Two motor driver chips on a small robot's circuit board need one shared cooler. Each gives off up to 0.9 W into nearly still indoor air.

Use the point midway between the chips, level with their tops, as datum. The chips are centred at x = ±9 mm; each is 4.4 mm in x and 9.7 mm in y. Small live parts stand beside them, none higher than the chips. An insulating adhesive tape, 0.25 mm thick, will lie under the whole cooler.

Keep inside these neighbours: the board's edge at x = -19, a pin socket at x = +21.9, another socket at y = +10.8, and components of an upright sensor at y = -15. A plug-in board passes 11.1 mm above the chip tops at the right end. The cooler's weight hangs on the tape alone. 2,000 a year.

Two chips in a row under a low ceiling suit a long, finned bar. It is aluminium 6063, extruded to section, sawn to 40 mm and cross-cut on a mill.

The bar is 14 mm wide and covers the 9.7 mm chips with room to spare. Its length spans both chips and nearly fills the space between the board's edge and the socket. With the tape it stands 8.25 mm high, under the 11.1 mm limit.

A 2 mm base spreads the heat from the two small chips along the bar. Four fins rise 6 mm from it, about 3 mm apart, which leaves open paths for slow air. The outer two are serrated. Nine cross-cuts, 1.5 mm wide at 4 mm pitch, split the fins so that air can also enter from the sides.

The underside is plain and flat for the tape. Chip temperature at 1.8 W in total is to be measured, since the board carries away part of the heat.

The model, in CadQuery:

```python
"""Heat sink. The origin is the middle of its underside, which lies at x = 1.4, y = -0.5, z = 0.25 from the brief's datum, so that the bar runs from x = -18.6 to 21.4 there."""

import cadquery as cq

SINK_L = 40
SINK_W = 14
SINK_H = 8
SINK_BASE = 2
FINS, FIN_T, OUTER_FIN_T, SERRATIONS, SERRATION_PITCH, SERRATION_DEPTH = 4, 1.1, 1.3, 5, 1.1, 0.3
CROSS_CUTS, CROSS_CUT_W, CROSS_CUT_PITCH = 9, 1.5, 4


def sink_profile():
    """The extrusion as (across, up): straight fins, the outer two serrated."""
    edge, gap = SINK_W / 2, (SINK_W - 2 * OUTER_FIN_T - (FINS - 2) * FIN_T) / (FINS - 1)
    flank = [(edge, 0)]
    for k in range(SERRATIONS):
        z = SINK_BASE + k * SERRATION_PITCH
        flank += [(edge, z + 0.2), (edge - SERRATION_DEPTH, z + 0.55), (edge, z + 0.9)]
    flank.append((edge, SINK_H))
    gaps = []
    for k in range(FINS - 1):
        y = edge - OUTER_FIN_T - k * (gap + FIN_T)
        gaps += [(y, SINK_H), (y, SINK_BASE), (y - gap, SINK_BASE), (y - gap, SINK_H)]
    return flank + gaps + [(-y, z) for y, z in reversed(flank)]


sink = cq.Workplane("YZ").polyline(sink_profile()).close().extrude(SINK_L / 2, both=True)
cross_cuts = (
    cq.Workplane("XY", origin=(0, 0, SINK_BASE))
    .rarray(CROSS_CUT_PITCH, 1, CROSS_CUTS, 1)
    .rect(CROSS_CUT_W, SINK_W + 2)
    .extrude(SINK_H)
)

result = sink.cut(cross_cuts)
```
